This shaft carries a gearmotor's torque out through the hull wall to a belt pinion: 1.7 N m rated, 3.3 peak. The belt pulls sideways with up to 243 N, and the gearmotor must feel none of that.

Along the axis, outward from the wall bearing's inner face (z = 0):
- -36 to -2: the gearmotor's hollow output, 10 mm bore with flats 8 mm apart
- 0 to 7: ball bearing 17 × 30 × 7, which locates the shaft
- 7 to 12: lip seal for 20 mm
- 34 to 50: pinion, 12 mm bore, DIN 6885 key 4 × 4 × 12, pushed inward by a spring
- 64.9 to 69.9: outer bearing, 12 mm bore, which must slide off with its plate
- 72: a cover

It runs in dust outside the seal. 200 a year.

The diameters step down from the 20 mm seal land both ways, so everything goes on from its own end. The bearing is pressed on a 17 mm seat against that land, and the land's outer shoulder at z = 34 stops the pinion.

The inner end is a tang 9.9 mm round and 7.9 mm across its flats. With 0.1 mm of play in the gearmotor it passes torque only, and the two bearings take the belt. Counted as a 7.9 mm round bar it sees 34 MPa at peak torque.

The outer end is 11.98 mm, so pinion and bearing slide, and it stops at z = 71, short of the cover. Belt pull bends it with 3.7 N m at the pinion. Even if only the 9.5 mm under the keyseat counts, that is 44 MPa.

Stainless 303 turns well and keeps the seal's track free of rust. Flats and keyseat are milled.

The model, in CadQuery:

```python
"""Drive shaft. z runs outward from the wall bearing's inner face. The flatted tang floats in the gearmotor's hollow output and takes torque only.."""

import cadquery as cq

BEARINGS = {"6001": (12, 28, 8), "6903": (17, 30, 7), "6801": (12, 21, 5), "688": (8, 16, 5), "696": (6, 15, 5), "3901": (12, 24, 10)}
bearing_grip = 0.01
drive_play = 0.1
lead_in = 0.5
wall_y = 72
wall_t = 18
plate_t, plate_gap = 6, 48
inner_y = wall_y + wall_t
outer_y = inner_y + plate_t + plate_gap
track_y = outer_y - plate_gap / 2
core_w = 16
hollow_bore = 10
hollow_flats = 8
seal_d = 20
seal_t = 5
shaft_end_d = 12
key_w = 4
key_length = 12
key_depth = 2.5
shaft_y = inner_y - seal_t - BEARINGS["6903"][2]
tang_length = 26
tang_root = 1


def round_bar(d, z0, z1):
    """A cylinder about the z axis."""
    return cq.Workplane("XY", origin=(0, 0, z0)).circle(d / 2).extrude(z1 - z0)


def two_flats(width, z0, z1):
    """Leaves width between two flats that face along y."""
    return (
        cq.Workplane("XY", origin=(0, 0, z0))
        .pushPoints([(0, width), (0, -width)])
        .rect(2 * width, width)
        .extrude(z1 - z0)
    )


d, width = BEARINGS["6903"][0] + bearing_grip, BEARINGS["6903"][2]
end_d, tang_d = shaft_end_d - 0.02, hollow_bore - drive_play  # the outer plate slides off with its bearing
shoulder, end = track_y - core_w / 2 - shaft_y, outer_y + BEARINGS["6801"][2] - shaft_y

shaft = (
    round_bar(tang_d, -tang_length, 0).faces("<Z").edges().chamfer(lead_in)
    .union(round_bar(d, 0, width).faces("<Z").edges().chamfer(lead_in))
    .union(round_bar(seal_d, width, shoulder).edges("%CIRCLE").chamfer(lead_in))
    .union(round_bar(end_d, shoulder, end).faces(">Z").edges().chamfer(lead_in))
    .cut(two_flats(hollow_flats - drive_play, -tang_length, -tang_root))
)

# DIN 6885 key 4 x 4
keyway = (
    cq.Workplane(cq.Plane((0, shaft_end_d / 2, track_y - shaft_y), (0, 0, 1), (0, 1, 0)))
    .slot2D(key_length, key_w)
    .extrude(-key_depth)
)

result = shaft.cut(keyway)
```
